Thumb and finger hold this knob while winding the slider of a height gauge. It must stay still in the fingers as the wheel carries it round.

- It spins on a stainless pin, 4.9 mm in diameter. The pin is free over 12.9 mm, between the flat face of the wheel's boss and the underside of a 9 mm head.
- Leave a few tenths of a millimetre of end play.
- The outside should pass into the pin's head without a step.
- The wheel makes about one turn a second in fast travel, and nobody will oil the bearing.
- Fingers push with up to 60 N in any sideways direction.
- A data plug stands beside the sweep: stay within 8 mm of the pin's axis.
- Skin, light oil and fine chips reach it. 4,000 are needed a year.

A knob that turned with the wheel would rub in the fingers, so this one is a plain sleeve, free on its pin. Brass runs dry on stainless steel without seizing, as stainless on stainless might. C360 also turns quickly from bar. The outside is chrome plated against skin and oil; the bore is reamed and left bare.

The bore is 5.0 mm, which gives 0.1 mm of clearance on the pin. The length is 12.6 mm, leaving 0.3 mm of end play. Using the whole length as the bearing keeps the pressure low: 60/(4.9 × 12.6) = 1 MPa on average.

The barrel is 9 mm in diameter, the same as the pin's head. Towards the wheel it steps down to a 7 mm neck, 2.6 mm long, so the gripped part stands off the turning face. The wall is still 1 mm there and 2 mm under the fingers. A short cone from 8 to 9 mm takes the sharp edge off the step.

The part in CadQuery (millimetres):

```python
"""Crank knob."""

import cadquery as cq

KNOB_D = 9
KNOB_L = 12.6
NECK_D = 7
NECK_L = 2.6
KNOB_BORE = 5


def turned(profile):
    """Feature: a closed profile of (diameter, z), revolved about Z."""
    return (
        cq.Workplane("XZ")
        .polyline([(d / 2, z) for d, z in profile])
        .close()
        .revolve(360, (0, 0, 0), (0, 1, 0))
    )


KNOB = [(NECK_D, 0), (NECK_D, NECK_L), (KNOB_D - 1, NECK_L), (KNOB_D, NECK_L + 0.5), (KNOB_D, KNOB_L)]

result = turned([(KNOB_BORE, 0), *KNOB, (KNOB_BORE, KNOB_L)])
```
